Two doors on a woodworking machine are each held shut by a knob on the frame's side, which an operator turns by a quarter with dusty hands to free or catch a stud on the door. The knob turns on a shoulder screw, 6 mm thick and 20 mm long under a head 9.6 mm across and 4.2 mm high, with a wave washer 12 mm across and 0.5 mm thick between knob and frame to stop it turning by itself. Measured from the screw's axis and the frame's side, the stud's head is 7 mm across, stands 4 mm out and sits 21 mm in front of the axis when the door is shut; it leaves straight to the front. Yearly need: 1,000.

The stud must be held at most angles of the knob and let go at one, which a cup with a notched skirt does. The stud's outer edge lies 21 + 3.5 = 24.5 mm from the axis. The skirt's inside radius is 24.7 mm, so the shut door has 0.2 mm of play there. A 2.3 mm skirt brings the knob to 54 mm across, a good size for the hand.

The recess is 7 mm deep, and the knob runs 0.7 mm off the frame. The skirt therefore overlaps the 4 mm stud by 3.3 mm, and the stud stays clear of the recess's floor. A 16 mm gap in the skirt lets the 7 mm head out without careful aiming.

The screw's head sits in an 11 mm counterbore whose floor is 19.3 mm up. With the 20 mm shoulder this leaves the 0.7 mm in which the wave washer is squeezed. An 18 mm hub bears on it.

The domed body is turned from free-cutting bar, recess and gap are milled, and chrome protects it from hands.

The part in CadQuery (millimetres):

```python
"""Latch knob. A cup whose skirt turns over the door's stud; the gap lets the stud out."""

import cadquery as cq

LATCH_D, LATCH_RECESS, LATCH_DEPTH, LATCH_GAP, LATCH_BORES = 54, (18, 49.4), 7, 16, [(6.1, 0), (11, 19.3)]

(hub, skirt), r = [d / 2 for d in LATCH_RECESS], LATCH_D / 2

knob = (
    cq.Workplane("XZ")
    .moveTo(0, 0)
    .lineTo(r - 0.5, 0)
    .lineTo(r, 0.5)
    .lineTo(r, 11)
    .threePointArc((20, 21.5), (6.5, 27))
    .lineTo(0, 27)
    .close()
    .revolve(360, (0, 0), (0, 1))
)

recess = cq.Workplane("XY").circle(skirt).circle(hub).extrude(LATCH_DEPTH)
gap = cq.Workplane("XY", origin=(-r - 1, 0, 0)).box(r - hub, LATCH_GAP, LATCH_DEPTH, centered=(False, True, False))
knob = knob.cut(recess).cut(gap)

for d, z in LATCH_BORES:
    knob = knob.cut(cq.Workplane("XY", origin=(0, 0, z)).circle(d / 2).extrude(27 - z))

result = knob
```
